Design the side plate of a tandem wheel set for a pallet truck's leg. Two of these plates hold a pair of wheels between them and swing on one pin, so that both wheels stay on an uneven floor.

Dimensions are taken from the line through the wheel axles:
- two axles, 100 mm apart, with ends of 16.05 mm diameter that must not turn in the plate;
- pivot pin of 15.94 mm diameter, midway between the axles and 5 mm above their line; the plate swings on it;
- floor 40 mm below the line, of which 15 mm must stay free;
- 6.75 mm of room sideways between wheel hub and leg.

Each plate carries 2.25 kN at the pivot, with shocks from floor joints. The floor may be wet from cleaning. Yearly need: 8,000.

With 6.75 mm of room, a 6 mm plate leaves 0.75 mm of play in total. The outline is a plain slot shape, 140 mm long and 40 mm high. It keeps 12 mm of steel round each axle hole and stays 20 mm above the floor, at any tilt, because its ends are round about the axles.

The axle holes are 16 mm, so the 16.05 mm ends press in and can't turn. The pivot eye is 16.5 mm, loose enough to swing freely on its pin. At the eye the moment is 2,250 x 100 / 4 = 56 N m, which gives about 52 MPa; a shock of twice the load is still far below the yield of S355.

At 8,000 a year the plate is pierced and blanked from strip, then the axle holes are reamed. It is tumbled and zinc plated against wet floors, with the fits masked.

The part in OpenSCAD (millimetres):

```openscad
// Rocker.

$fn = 96;

BOGIE_Z = 45;
TANDEM = 100;
LOAD_ROLLER_D = 80;
ROCKER_T = 6;
ROCKER_H = 40;
PIN_D = 16;
ROCKER_EYE = PIN_D + 0.5;

module rocker() {
    linear_extrude(ROCKER_T)
        difference() {
            hull()
                for (x = [-TANDEM / 2, TANDEM / 2])
                    translate([x, 0]) circle(d = ROCKER_H);

            for (x = [-TANDEM / 2, TANDEM / 2])
                translate([x, 0]) circle(d = PIN_D);

            translate([0, BOGIE_Z - LOAD_ROLLER_D / 2])
                circle(d = ROCKER_EYE);  // the pair of rollers rocks with the floor
        }
}

rocker();
```
